A cargo trike's removable basket holds one 600 × 400 mm crate with 50 kg and slides forward off its platform. Measured from the middle of the floor's underside, it hangs between two 10 × 8 mm steel runners fixed along its sides, from 4 below to 4 above, and passes keepers 416 apart; a lock head lies 4.5 below the floor, and an 8 mm steel tube rim runs round the outside with its top at 81. A 6 mm plunger from the right, 143 behind the middle and 31 up, holds it home and must catch it again 150 mm out. It stands in the rain, and 200 are built a year.

The floor must not sag onto the lock. Each 72 mm strip carries about 57 N over 408 mm; flat 1.2 mm sheet would sag by some 24 mm. A rib 4 mm high raises the strip's stiffness to about 200 mm⁴, and the sag falls to 5 × 57 × 408³/(384 × 205,000 × 200) = 1.2 mm. So eight ribs cross the floor.

I punch and fold the basket from one DC01 sheet, which forms and welds well. Bare, it would rust in the rain, so the basket is powder coated after welding. Inside it is 615 × 408 mm, leaving the crate 4 mm at each side; outside, 2.8 mm remain to each keeper.

The walls meet at the corners for welding, over small reliefs that let rain out. Their top corners step down under the rim's bends. Each end wall has nine upright slots.

The right wall has an 8 mm hole for the plunger, and a slot 40 mm long whose end stops the basket at 150 mm.

CAD program (CadQuery, mm):

```python
"""Basket."""

import math
import cadquery as cq

PLUNGER_AT, PLUNGER_PLAY, OUT_STOP = (150, 35), 2, (150, 40)  # the plunger drops in again and stops the basket 150 out, in a slot 40 long
BASKET_L, BASKET_W, BASKET_H, BASKET_T, BASKET_X = 615, 408, 81, 1.2, 7  # inside: takes a 400 x 600 Euro crate
BASKET_LIFT, BASKET_RIB, BASKET_RIBS, BASKET_RIB_PITCH = 4, (370, 10, 4), 8, 72  # the ribbed floor sags by 1.2 under 50 kg, and the runners hold it 4.5 over the lid's lock
BASKET_RELIEF, BASKET_SEAM = 7, 0.2  # the walls meet at their inner corners and are welded there; the reliefs under the seams drain it
HOOP_D = 8
HOOP_R = 16
HOOP_PROUD = 2
BASKET_SLOT, BASKET_SLOTS, BASKET_SLOT_PITCH = (14, 50), 9, 42


def flange(plane, start, t, r, leg, length):
    """A bend of inner radius r that starts at the floor's edge, with the sheet from z = 0 to t, and rises to z = leg."""
    outer, s = r + t, math.sqrt(0.5)
    return (
        cq.Workplane(plane)
        .center(start, 0)
        .moveTo(0, 0)
        .threePointArc((outer * s, outer - outer * s), (outer, outer))
        .lineTo(outer, leg)
        .lineTo(r, leg)
        .lineTo(r, outer)
        .threePointArc((r * s, outer - r * s), (0, t))
        .close()
        .extrude(length / 2, both=True)
    )


def basket_wall(plane, offset, length):
    """A wall above the reliefs; its top corners step down under the rim's bends."""
    half, top, step = length / 2 - BASKET_SEAM, length / 2 + BASKET_T + HOOP_D / 2 - HOOP_R, BASKET_H - HOOP_D - 0.5
    side = [(half, BASKET_RELIEF + 1), (half, step), (top, step), (top, BASKET_H - HOOP_PROUD)]
    return (
        cq.Workplane(plane)
        .workplane(offset=offset)
        .polyline([*side, *((-x, z) for x, z in reversed(side))])
        .close()
        .extrude(BASKET_T)
    )


t, plunger = BASKET_T, (PLUNGER_AT[0] - BASKET_X, PLUNGER_AT[1] - BASKET_LIFT)

basket = (
    cq.Workplane("XY")
    .rect(BASKET_L - 2 * t, BASKET_W - 2 * BASKET_RELIEF)
    .extrude(t)
    .union(cq.Workplane("XY").rect(BASKET_L - 2 * BASKET_RELIEF, BASKET_W - 2 * t).extrude(t))
)

for part in (
    flange("XZ", BASKET_L / 2 - t, t, t, BASKET_RELIEF + 1, BASKET_W - 2 * BASKET_RELIEF),
    flange("YZ", BASKET_W / 2 - t, t, t, BASKET_RELIEF + 1, BASKET_L - 2 * BASKET_RELIEF),
    basket_wall("XZ", BASKET_W / 2, BASKET_L),
    basket_wall("YZ", BASKET_L / 2, BASKET_W),
):
    basket = basket.union(part).union(part.rotate((0, 0, 0), (0, 0, 1), 180))

# upright slots in the end walls
slots = (
    cq.Workplane("YZ")
    .center(0, BASKET_H / 2)
    .rarray(BASKET_SLOT_PITCH, 1, BASKET_SLOTS, 1)
    .slot2D(BASKET_SLOT[1], BASKET_SLOT[0], 90)
    .extrude(BASKET_L, both=True)
)
basket = basket.cut(slots)

# the plunger's hole and its out-stop, in the right wall
right_wall = cq.Workplane("XZ", origin=(0, BASKET_W / 2 - 1, 0))
hole = right_wall.pushPoints([plunger]).circle(3 + PLUNGER_PLAY / 2).extrude(-5)
out_stop = (
    right_wall.pushPoints([(plunger[0] + OUT_STOP[0] + 3 - OUT_STOP[1] / 2, plunger[1])])
    .slot2D(OUT_STOP[1], 6 + PLUNGER_PLAY)
    .extrude(-5)
)
basket = basket.cut(hole).cut(out_stop)

# ribs with sides at 45 degrees, pressed up from the floor
length, width, height = BASKET_RIB
foot = (
    cq.Sketch()
    .rect(width + 2 * height, length + 2 * height)
    .vertices()
    .fillet(width / 2 + height - 0.1)
    .reset()
)
ribs = (
    cq.Workplane("XY")
    .rarray(BASKET_RIB_PITCH, 1, BASKET_RIBS, 1)
    .placeSketch(foot)
    .extrude(height, taper=45)
)
basket = basket.union(ribs.translate((0, 0, t))).cut(ribs)

result = basket
```
